A drone's tailplane is an open foam frame, 6 mm thick. Without a covering on both faces it would leak air and twist under the elevator's load. This covering is needed 120 times a year: left and right, above and below.

Coordinates: x from the centreline, y aft along the aeroplane.

- The leading edge starts at y = 713 on the centreline and sweeps back 10°. The tip is at x = 287, with a front corner of radius 45.
- The rear edge, at the elevator's hinges, is straight at y = 861.
- Front and tip edges are rounded by 2 mm on both faces.
- The fuselage's flat back, to which the foam is glued, reaches x = 18.
- Foam strips at least 4.5 mm wide surround the bays.
- The tail carries up to 25 N, and the elevator twists it with about 0.2 N·m.
- The tail is far aft, so each gram counts: at most 3 g apiece.

Twist loads a skin along its diagonals, so I lay glass cloth on the bias, with its threads at 45° to the span. In epoxy it weighs about 50 g/m², or 1.6 g for this panel. A plastic film would close the bays but add little stiffness in twist.

The laser cuts it flat from cloth, drawn 0.1 mm thick. The outline stays 2 mm inside the leading edge and tip, so the cloth ends on the flat face and need not bend round the rounded edge, where it would lift. At the rear it runs right to the hinge line, which is cut square.

The inner edge is at x = 21, just outside the fuselage's back. There the foam is glued directly to foam. The panel has no openings and no upper or lower side in its outline, so the same cut piece, turned over, serves all four places.

The part in FreeCAD (millimetres):

```python
"""Tailplane skin."""

import math

import FreeCAD as App
import Part
from FreeCAD import Vector

CLOTH = 0.1
TAIL_EDGE = 2
TAIL_HALF, TAIL_NOSE, TAIL_SWEEP, TAIL_CORNER = 287, 713, 10, 45
ELEVATOR_Y = 861
TAILPLANE_PANEL_X = 21


def tan(degrees):
    return math.tan(math.radians(degrees))


def tailplane_panel():
    """Where a skin lies: inside the rounded edge, and between these corners."""
    slant = math.cos(math.radians(TAIL_SWEEP))
    tip = TAIL_HALF - TAIL_EDGE
    nose = TAIL_NOSE + TAILPLANE_PANEL_X * tan(TAIL_SWEEP) + TAIL_EDGE / slant

    # The rounded corner keeps its centre and loses the edge from its radius
    radius = TAIL_CORNER - TAIL_EDGE
    center_x = TAIL_HALF - TAIL_CORNER
    center_y = TAIL_NOSE + center_x * tan(TAIL_SWEEP) + TAIL_CORNER / slant

    def on_corner(degrees):
        a = math.radians(degrees)
        return Vector(center_x + radius * math.cos(a), center_y + radius * math.sin(a), 0)

    start = on_corner(TAIL_SWEEP - 90)
    middle = on_corner((TAIL_SWEEP - 90) / 2)
    end = Vector(tip, center_y, 0)

    inner_nose = Vector(TAILPLANE_PANEL_X, nose, 0)
    leading_edge = Part.LineSegment(inner_nose, start).toShape()
    corner = Part.Arc(start, middle, end).toShape()
    rest = Part.makePolygon([
        end,
        Vector(tip, ELEVATOR_Y, 0),
        Vector(TAILPLANE_PANEL_X, ELEVATOR_Y, 0),
        inner_nose,
    ])
    return Part.Face(Part.Wire([leading_edge, corner] + rest.Edges))


panel = tailplane_panel()

skin = panel.extrude(Vector(0, 0, CLOTH))

result = skin
Part.show(result)
```
